A quadcopter's nose camera sits in a two-part pod that tilts 90° up and down from level. This is the rear part. Datum, in mm: the tilt axis x, y upward, and the upright plane through the axis where the halves meet. The pod turns between walls at x ±24.5, in 5.2 bearings, and must stay within 20 of the axis behind. An O-ring, 5 × 1.5, is squeezed to 1.2 at the left wall, and three thin leads leave through that side. Beyond the right wall, from x -26.4 outward, two fixed stops have their tops 1.2 below the axis and begin 2.7 fore and aft of it. The front half is 27.4 × 23; its right trunnion has a half-round seat, 5.1 wide, from x -21.85 out to its end, which leaves room for a whole journal; it has screw bosses at x 8, y 5 and x -8, y -5, ending 3.5 ahead of the plane, for 1.4 × 5 screws. The sensor board's rear face is 2 ahead. A finger may push 10 N at the lens, 15 from the axis. Quantity: 100,000 a year.

The finger's push sets the hardest duty: 10 N × 15 mm = 0.15 N m against the stops. A right journal split between two halves would open under that, so here it is whole, 5 mm thick, and starts at x -22 to root it well inside the pod. Torsion in it is about 6 MPa.

Its lug is 2.4 mm thick and reaches 4 mm from the axis. It points up when the camera looks level, and lies flat on one stop or the other after 90°. The load on it is about 0.15 N m/3.35 mm = 45 N, which acts 3.7 mm outside the wall and bends the journal there with up to 14 MPa.

The left trunnion is a half tube, so the leads are laid in before the pod is closed.

The shell is ABS, 1.1 mm thick and 17 mm deep, with rounded edges that keep its swing within 19 mm. Two hollow towers bring the short screws forward to the front half's bosses. Two posts back the sensor board. It is injection moulded, parted at the joint plane.

The part in CadQuery (millimetres):

```python
"""Camera back."""

import math
import cadquery as cq

WALL = 1.0
THIN = 1.0  # wall of small mouldings and ribs
DRAFT = 1.0
FINE_DRAFT = 0.6  # ribs, bosses and bores

SCREW_CLEAR, SCREW_RECESS = 1.6, 3.1
PRONG_IN = 24.5
CAMERA_W, CAMERA_H, CAMERA_R, CAMERA_EDGE, CAMERA_BACK = 27.4, 23, 6.5, 4.5, 17
CAMERA_WALL = 1.1
COLLAR_D, COLLAR_END, TRUNNION_D, JOURNAL_D, JOURNAL_END = 11, 18.5, 8, 5, 30
O_RING_GAP = 1.2
TILT_LUG = (26.4, 4, 2.4)
JOURNAL_ROOT = 22
COLLAR_CONE = 3.5  # ends the hollow of the right collar
SENSOR_BOARD_Z = 2  # place along the lens axis
CAMERA_SCREWS, CAMERA_SCREW_SEAT = [(8, 5), (-8, -5)], 2.5  # in hollow towers of the back half


def lean(height, draft):
    return abs(height) * math.tan(math.radians(draft))


def turned(profile, at=(0, 0)):
    """A solid of revolution about the upright through at, from (radius, height) points."""
    return cq.Workplane("XZ").polyline(profile).close().revolve(360, (0, 0), (0, 1)).translate((*at, 0))


def peg(at, d, root, tip, draft=FINE_DRAFT):
    """A round boss or core pin that has its size at height root, and narrows toward height tip."""
    return turned([(0, root), (d / 2, root), (d / 2 - lean(tip - root, draft), tip), (0, tip)], at)


def screw_tower(at, root, seat):
    """A hollow tower that carries a screw up to a short boss. Its bore is a counterbore."""
    return peg(at, SCREW_RECESS + 2 * THIN, seat + THIN, root, -FINE_DRAFT)


def counterbore(at, mouth, seat, end):
    return turned(
        [
            (0, mouth),
            (SCREW_RECESS / 2 + lean(seat - mouth, FINE_DRAFT), mouth),
            (SCREW_RECESS / 2, seat),
            (SCREW_CLEAR / 2, seat),
            (SCREW_CLEAR / 2, end),
            (0, end),
        ],
        at,
    )


def trunnion(side, inset):
    """Collar and trunnion. The left one ends in a journal, is bored for the cable, and leaves room for the O-ring; the right one is solid."""
    shoulder = PRONG_IN - (O_RING_GAP - 0.07) * (side > 0)
    collar, neck, journal = (d / 2 - inset for d in (COLLAR_D, TRUNNION_D, JOURNAL_D))
    end = JOURNAL_END + 0.5 * bool(inset)
    profile = [(0, 11), (collar, 11), (collar, COLLAR_END - inset - 0.4), (collar - 0.4, COLLAR_END - inset - 0.05), (neck, COLLAR_END - inset)]
    if side > 0 or not inset:
        profile += [(neck, shoulder - inset - 0.05), (journal, shoulder - inset)]
    else:
        profile[2:] = [(collar, COLLAR_END - inset - COLLAR_CONE), (collar - COLLAR_CONE, COLLAR_END - inset)]
    profile += [(journal, end - 0.05), (0, end)] if side > 0 else [(0, profile[-1][1] + 0.03 * bool(inset))]
    return turned(profile).rotate((0, 0, 0), (0, 1, 0), 90 * side)


def stop_journal():
    """The right journal with its stop lug, whole on the back half"""
    inner, reach, thick = TILT_LUG
    end = cq.Workplane("YZ", origin=(-JOURNAL_END, 0, 0))
    lug = end.circle(reach).extrude(JOURNAL_END - inner).intersect(
        cq.Workplane("XY")
        .box(JOURNAL_END - inner, 2 * reach, thick, centered=(False, False, True))
        .translate((-JOURNAL_END, 0, 0))
    )
    return end.circle(JOURNAL_D / 2).extrude(JOURNAL_END - JOURNAL_ROOT).union(lug)


def camera_body(inset):
    """The pod's back, with its half of the trunnions."""
    section = (
        cq.Sketch()
        .rect(CAMERA_H - 2 * inset, CAMERA_W - 2 * inset)
        .vertices()
        .fillet(CAMERA_R - inset)
    )
    return (
        cq.Workplane("YX")  # faces down, with x along the height
        .placeSketch(section)
        .extrude(CAMERA_BACK - inset, taper=DRAFT)
        .faces("<Z")
        .edges()
        .fillet(CAMERA_EDGE - inset)
        .union(trunnion(1, inset))
        .union(trunnion(-1, inset))
        .cut(cq.Workplane("XY").box(80, 40, 20, centered=(True, True, False)))
    )


root = WALL / 2 - CAMERA_BACK
half = camera_body(0).union(stop_journal()).cut(camera_body(CAMERA_WALL))

# the screws' towers, and posts behind the sensor board
for at in CAMERA_SCREWS:
    half = half.union(screw_tower(at, root, CAMERA_SCREW_SEAT))
for s in (1, -1):
    half = half.union(peg((0, s * 5.5), 2.4, root, SENSOR_BOARD_Z))
for at in CAMERA_SCREWS:
    half = half.cut(counterbore(at, -CAMERA_BACK - 1, CAMERA_SCREW_SEAT, CAMERA_SCREW_SEAT + THIN))

result = half
```
